Roof over four drive bays in a 1U server, 4,000 a year. Millimetres; x from centre, y from front, z from underside.

- Case: walls inside x ±212.7, rivets y 18/68/118, z 18.5; ear-screw tips y 16/48, z 8.5; floor slots 9 x 1.5, y 164.3, below the socket board's screws.
- Dividers: tops z 29.9, x 0/±106.2; tenons y 16/82/148.
- Trays: bay centres x ±53.1/±159.3, tops z 29.5. Stop them at y 163.7 against 45 N; keep out upside-down ones. Leftmost lever's hook: y 2–10, z 9.5–21.5.
- Socket board: face y 166, M3 at bay centre −6 (z 24) and +45.5 (z 9).
- Panel, back y 2.4, z 36.5: pegs x ±190, ten 4 mm lamps from x 69.5 every 7.5, 4.4 button x 145.3.
- Lamp board: M3 x 69.6/142.8, y 20.
- Cover: underside z 42.2; studs at bay centres, y 9.8, 6.8 heads below z 41.0; props x −97.2/9/115.2, y 152.
- Cooling air rises through.

One folded sheet can serve all these neighbours, so I avoid separate brackets. It is 1.2 mm galvanised steel, turret-punched and folded, which needs no die of its own at 4,000 a year.

Cheeks fold down inside the case walls and take the rivets. At the front a lip folds up behind the panel, then a ledge runs back to y 8. The stud heads start at y 6.4, so they slide 1.6 mm under the ledge and hold the cover down.

Eight legs, 8 mm wide, fold down at the back, beside the sockets. Their front faces at y 163.7 stop the trays, and their feet stand in the floor slots, which take the push. Tapped M3 collars 1.1 mm high hold the socket board clear of the steel.

Pegs pressed 0.7 mm down at each bay's mouth block the floor of an upside-down tray. Twenty-four windows of 23 x 60 mm let the air up.

The model, in FreeCAD:

```python
"""Cage roof."""

import FreeCAD as App
import Part
from FreeCAD import Vector

HEIGHT = 43
MID = HEIGHT / 2
T = 1.21
T_COVER = 0.76
T_DIVIDER = 1.9
M3_HOLE = 3.4
CLINCH_HOLE = 4.2
TIP_HOLE = 4.8
RIVET, RIVET_HEAD = 3.1, 4.9
M3 = 3
COLLAR = 1.1  # height of a drawn and tapped M3 collar; with the sheet it gives three turns or more
SIDES = (-1, 1)
PAN_X = 213.9
IN_X = PAN_X - T
COVER_Z = HEIGHT - T_COVER
EAR_SCREWS = [(y, s * 13) for y in (16, 48) for s in SIDES]
CHEEK_X = IN_X - T
PITCH = (CHEEK_X + T_DIVIDER / 2) / 2
BAYS = [(i - 1.5) * PITCH for i in range(4)]
DIVIDERS = [-PITCH, 0, PITCH]
ROOF_Z, CAGE_Y, BACKPLANE_Y = 29.9, 159, 166
ROOF_R = 1  # inside the bends of lip and cheeks; the outer trays' walls pass under the cheeks' bends
CHEEK_RIVETS = [(y, 18.5) for y in (18, 68, 118)]
CHEEK_NOTCHES_Z, CHEEK_NOTCH = [15 + s * z for z in (4.7, 9.3) for s in SIDES], (0.5, 2.5)
TENONS_Y = (16, 82, 148)
TENON_HOLE = 3.8
TENON_HEAD = 5.6
LEG_Y = BACKPLANE_Y - COLLAR
LEG_W = 8
LEG_SCREWS = [(b + x, z) for b in BAYS for x, z in ((-6, 24), (45.5, 9))]
ROOF_VENT, ROOF_VENT_PITCH, ROOF_VENTS_Y = (23, 60), 33, (40, 114)
LATCH_SLOT_Y, LATCH_SLOT_H = (2, 10), 12
KEYS, KEY_D, KEY_H = [(b + s * 47.5, 9) for b in BAYS for s in SIDES], 3.5, 0.7  # they stop a tray that is upside down
LEDGE_Y = 8
COVER_POSTS = [(x + 9, 152) for x in DIVIDERS]
STRIP_T = 2.4
STRIP_PEGS_X = (-190, 190)
LAMP_Z = 36.5
LAMPS_X = [69.5 + 7.5 * i for i in range(10)]
BUTTON_X = 145.3
BUTTON_D = 4.4
LIP_Y = STRIP_T + T
PANEL_SCREWS = [(BAYS[2] + ROOF_VENT_PITCH / 2, 20), (BAYS[3] - ROOF_VENT_PITCH / 2, 20)]
TRAY_Z = 15.5
TENONS = [(x, y) for x in DIVIDERS for y in TENONS_Y]

X, Y, Z = Vector(1, 0, 0), Vector(0, 1, 0), Vector(0, 0, 1)


def about(middle, size):
    return middle - size / 2, middle + size / 2


def block(xs, ys, zs):
    """A box between three pairs of limits."""
    limits = (xs, ys, zs)
    return Part.makeBox(*(abs(b - a) for a, b in limits), Vector(*(min(pair) for pair in limits)))


def rounded(box, radius, along, *towards):
    """A box with fillets on the edges that run along an axis and lie towards the given sides."""
    middle = box.CenterOfMass
    edges = [
        e
        for e in box.Edges
        if abs(e.tangentAt(e.FirstParameter).dot(along)) > 0.9
        and all((e.CenterOfMass - middle).dot(side) > 0 for side in towards)
    ]
    return box.makeFillet(radius, edges)


def countersunk(hole, head, point, direction):
    """A 90 degree countersink and its hole through the sheet."""
    sink = Part.makeCone(head / 2, hole / 2, (head - hole) / 2, point, direction)
    return Part.makeCylinder(hole / 2, T, point, direction).fuse(sink)


flat = CHEEK_X - T
cheek_z = 2 * T + 0.1
roof_top = ROOF_Z + T

# Roof with a cheek at each side
cheeks_y = (LIP_Y + T, CAGE_Y)
roof = rounded(block((-IN_X, IN_X), cheeks_y, (cheek_z, roof_top)), ROOF_R + T, Y, Z).cut(
    rounded(block((-CHEEK_X, CHEEK_X), cheeks_y, (cheek_z, ROOF_Z)), ROOF_R, Y, Z)
)

# Front lip with its ledge, and the roof between the cheeks
lip = rounded(block((-flat, flat), (STRIP_T, LEDGE_Y), (ROOF_Z, COVER_Z)), ROOF_R + T, X, Y * -1).cut(
    rounded(block((-flat, flat), (LIP_Y, LEDGE_Y), (roof_top, COVER_Z - T)), ROOF_R, X, Y * -1)
)
roof = roof.fuse(lip).fuse(block((-flat, flat), (LEDGE_Y, LEG_Y - 2 * T), (ROOF_Z, roof_top)))

# Legs at the backplane
for x, _ in LEG_SCREWS:
    leg_x = about(x, LEG_W)
    leg = rounded(block(leg_x, (CAGE_Y, LEG_Y), (0.3, roof_top)), 2 * T, X, Y, Z).cut(
        rounded(block(leg_x, (CAGE_Y, LEG_Y - T), (0.3, ROOF_Z)), T, X, Y, Z)
    )
    roof = roof.fuse(leg)

# Cheeks
for s in SIDES:
    roof = roof.fuse(block((s * CHEEK_X, s * IN_X), (0, LIP_Y + T), (cheek_z, ROOF_Z - 2 * T)))
roof = roof.removeSplitter()
for z in CHEEK_NOTCHES_Z:
    roof = roof.cut(block((-IN_X, IN_X), (0, CHEEK_NOTCH[0]), about(z, CHEEK_NOTCH[1])))
roof = roof.cut(block((-IN_X, -CHEEK_X), LATCH_SLOT_Y, about(TRAY_Z, LATCH_SLOT_H)))
roof = roof.cut(
    [
        Part.makeCylinder(TIP_HOLE / 2, 2 * PAN_X, Vector(-PAN_X, y, MID + z), X)
        for y, z in EAR_SCREWS
        if MID + z < ROOF_Z
    ]
)

# Vents and clinch holes in the roof
vents = [(b + i * ROOF_VENT_PITCH, y) for b in BAYS for i in (-1, 0, 1) for y in ROOF_VENTS_Y]
roof = roof.cut([block(about(x, ROOF_VENT[0]), about(y, ROOF_VENT[1]), (ROOF_Z, roof_top)) for x, y in vents])
roof = roof.cut(
    [Part.makeCylinder(CLINCH_HOLE / 2, T, Vector(x, y, ROOF_Z)) for x, y in PANEL_SCREWS + COVER_POSTS]
)

# Lamps, button and pegs of the strip
lip_holes = [(x, CLINCH_HOLE) for x in LAMPS_X] + [(BUTTON_X, BUTTON_D + 0.2), (STRIP_PEGS_X[1], M3_HOLE)]
roof = roof.cut([Part.makeCylinder(d / 2, T, Vector(x, STRIP_T, LAMP_Z), Y) for x, d in lip_holes])
roof = roof.cut(
    block(about(STRIP_PEGS_X[0], 6), (STRIP_T, LIP_Y), about(LAMP_Z, M3_HOLE))  # slot for the strip's far peg
)

# Countersinks inside the cheeks and on top of the roof
roof = roof.cut(
    [countersunk(RIVET, RIVET_HEAD, Vector(s * CHEEK_X, y, z), X * s) for s in SIDES for y, z in CHEEK_RIVETS]
)
roof = roof.cut([countersunk(TENON_HOLE, TENON_HEAD, Vector(x, y, roof_top), Z * -1) for x, y in TENONS])

# Half-sheared keys
roof = roof.multiFuse([Part.makeCylinder(KEY_D / 2, KEY_H, Vector(x, y, ROOF_Z - KEY_H)) for x, y in KEYS])
roof = roof.cut([Part.makeCylinder(KEY_D / 2, KEY_H, Vector(x, y, roof_top - KEY_H)) for x, y in KEYS])

# Tapped collars on the legs
roof = roof.multiFuse([Part.makeCylinder((M3 + T) / 2, COLLAR, Vector(x, LEG_Y, z), Y) for x, z in LEG_SCREWS])
roof = roof.cut([Part.makeCylinder(M3 / 2, COLLAR + T, Vector(x, LEG_Y - T, z), Y) for x, z in LEG_SCREWS])

result = roof.removeSplitter()
Part.show(result)
```
